Springs spin a 16 mm camshaft, and this cam turns that into the closing of a breaker's contacts. Places are mm rearward and up from the shaft's axis.

The cam moves a roller 20 mm in diameter and 10 mm wide. A 56 mm link ties the roller to a pin on a cradle, 44 mm from the cradle's pivot at (-26, 104) and latched at (-42, 63); a 94 mm link ties it to a 32 mm crank on the jack shaft, about (32, 136). The cam turns between the links, 10.6 mm apart.

By turn of the shaft, the roller's centre must:
- be free to come in from 54.2 to 27.5 mm radius between 63° and 147°, while the latch resets under almost no load
- rest until 190°
- go out to 54.2 mm by 325°, turning the crank 42°, slowly while the contacts are pressed together
- stay there past 360°.

Dampers stop the opened crank 3° before the roller is in at 27.5 mm, so it rests at 29 mm, 1.5 mm clear of the cam.

Closed, the contacts and the opening springs turn the crank back with about 63 Nm, which loads the roller with an estimated 2,100 N. The closing springs' torque on the shaft peaks at 16.7 Nm. Greased; 2,000 a year.

Taking the roller's 10 mm radius and 0.05 mm of play from its path gives a base radius of 17.5 mm and a top radius of 44.2 mm. The two flanks are traced from the linkage.

The rise is uneven on purpose. The first 65° of it do over three quarters of the crank's motion, and the last 70° only about 10°. The springs thus have leverage when the contacts meet and press together, and need no run-up.

The cam is 10 mm thick, as wide as the roller, and passes between the links. On the top radius the contact stress is 0.418 × √(2,100 × 210,000 / (10 × 8.2)) = 970 MPa. That calls for a hard track, so milled 16MnCr5 is case-hardened to 60 HRC, 0.8 mm deep, and the bore is ground.

A 6 mm cross pin drives it: 16.7 Nm / 16 mm = 1.0 kN, or 37 MPa in shear. Its hole comes out on the reset flank and at the foot of the rise, where the roller presses lightly.

CAD program (CadQuery, mm):

```python
"""Closing cam, about the shaft's axis: x rearward, y up, z along the shaft. It is drawn at turn 0, and turns clockwise.

The fixed pivots below are (rearward, up) from the breaker's own datum, from which the shaft's axis lies at CAMSHAFT."""

import math
import cadquery as cq


def polar(radius, angle, about=(0, 0)):
    return (about[0] + radius * math.cos(math.radians(angle)), about[1] + radius * math.sin(math.radians(angle)))


def heading(start, end):
    return math.degrees(math.atan2(end[1] - start[1], end[0] - start[0]))


def swung(point, angle, about=(0, 0)):
    """Where a point of a lever lies when the lever stands at angle on the pivot about."""
    return polar(math.hypot(*point), heading((0, 0), point) + angle, about)


def seen_from(pivot, point):
    return (point[0] - pivot[0], point[1] - pivot[1])


def knee(a, length_a, b, length_b, hand):
    """The joint of two links from a and b; hand 1 is left of the line from a to b."""
    span = math.dist(a, b)
    return polar(length_a, heading(a, b) + hand * math.degrees(math.acos((length_a**2 + span**2 - length_b**2) / (2 * length_a * span))), a)


PLAY = 0.05
CRANK_T = 10
HINGE = (304, 250)
ARM_OPEN = 18
ARM_PIN = (-22, 62)
CAMSHAFT = (184, 134)
CAMSHAFT_D = 16
TORQUE_PIN_D = 6
JACK = (216, 270)
POLE_CRANK = 30
PUSH_ROD = 52
ROD_REAR = swung(ARM_PIN, ARM_OPEN, HINGE)
ROD_FRONT = knee(JACK, POLE_CRANK, ROD_REAR, PUSH_ROD, 1)
JACK_SWING = heading(JACK, ROD_FRONT) - heading(JACK, knee(JACK, POLE_CRANK, swung(ARM_PIN, 0, HINGE), PUSH_ROD, 1))
DRIVE_CRANK = 32
DRIVE_AT = 204
DRIVE_PIN = polar(DRIVE_CRANK, DRIVE_AT, JACK)
ROLLER_R = 10
MAIN_LINK = 94
GUIDE_LINK = 56
CAM_PACE = [(190, 0), (215, 8), (235, 8), (255, 3), (280, 2), (325, 0)]  # turn of the cam, and the jack shaft's pace: slow through the wipe, which the springs then make without a run-up
RESET, CLOSE = (63, 147), (CAM_PACE[0][0], CAM_PACE[-1][0])  # turn of the cam while the cradle resets, and while the contacts close
CAM_SLACK = 3
CRADLE = (158, 238)
CRADLE_PIN = (-16, -41)
KNEE_CLOSED = knee(swung(CRADLE_PIN, 0, CRADLE), GUIDE_LINK, polar(DRIVE_CRANK, DRIVE_AT - JACK_SWING, JACK), MAIN_LINK, -1)
CAM_HIGH = math.dist(CAMSHAFT, KNEE_CLOSED) - ROLLER_R - PLAY
KNEE = knee(CAMSHAFT, CAM_HIGH + ROLLER_R + PLAY, DRIVE_PIN, MAIN_LINK, -1)
GUIDE_PIN = knee(CRADLE, math.hypot(*CRADLE_PIN), KNEE, GUIDE_LINK, -1)
CRADLE_FALL = heading(CRADLE, GUIDE_PIN) - heading((0, 0), CRADLE_PIN)


def cross_holes(heights, diameter, angle=0):
    """Holes for cross pins, through the z axis."""
    return (
        cq.Workplane("YZ")
        .pushPoints([(0, z) for z in heights])
        .circle(diameter / 2)
        .extrude(60, both=True)
        .rotate((0, 0, 0), (0, 0, 1), angle)
    )


O = (0, 0)
CAM_PIN_AT = 30


def share(turn, phase):
    return min(max((turn - phase[0]) / (phase[1] - phase[0]), 0), 1)


def cam_lift(turn):
    """The area under the pace, as far as that turn."""
    stretches = [(end - start, first, last, share(turn, (start, end))) for (start, first), (end, last) in zip(CAM_PACE, CAM_PACE[1:])]
    return sum(span * done * (first + (last - first) * done / 2) for span, first, last, done in stretches)


def jack_turn(turn):
    """The cam's law; above zero the dampers hold the jack shaft."""
    return CAM_SLACK * share(turn, RESET) - (JACK_SWING + CAM_SLACK) * cam_lift(turn) / cam_lift(CLOSE[1])


def roller_path(turn):
    """The centre of the toggle's roller, as the cam sees it."""
    guide_pin, drive_pin = swung(CRADLE_PIN, CRADLE_FALL * (1 - share(turn, RESET)), CRADLE), polar(DRIVE_CRANK, DRIVE_AT + jack_turn(turn), JACK)
    return swung(seen_from(CAMSHAFT, knee(guide_pin, GUIDE_LINK, drive_pin, MAIN_LINK, -1)), turn)


def cam_track(phase, points=16):
    turns = [phase[0] + (phase[1] - phase[0]) * k / points for k in range(1, points)]
    return [polar(ROLLER_R + PLAY, heading(roller_path(turn - 0.5), roller_path(turn + 0.5)) + 90, roller_path(turn)) for turn in turns]


drop, rest, rise, dwell = (heading(O, roller_path(turn)) for turn in (RESET[0] - 2, RESET[1], *CLOSE))
low = math.hypot(*roller_path(RESET[1])) - ROLLER_R - PLAY
cam = (
    cq.Workplane("XY")
    .moveTo(*polar(CAM_HIGH, drop))
    .spline([*cam_track(RESET), polar(low, rest)], includeCurrent=True)
    .threePointArc(polar(low, rest + (rise - rest) % 360 / 2), polar(low, rise))
    .spline(
        [*cam_track(CLOSE, 25), polar(CAM_HIGH, dwell)],
        tangents=[polar(1, rise + 90), polar(1, dwell + 90)],
        includeCurrent=True,
    )
    .threePointArc(polar(CAM_HIGH, dwell + (drop - dwell) % 360 / 2), polar(CAM_HIGH, drop))
    .close()
    .moveTo(*O)
    .circle(CAMSHAFT_D / 2)
    .extrude(CRANK_T)
    .cut(cross_holes([CRANK_T / 2], TORQUE_PIN_D, CAM_PIN_AT - 90))  # comes out where the track is lightly loaded
)

result = cam
```
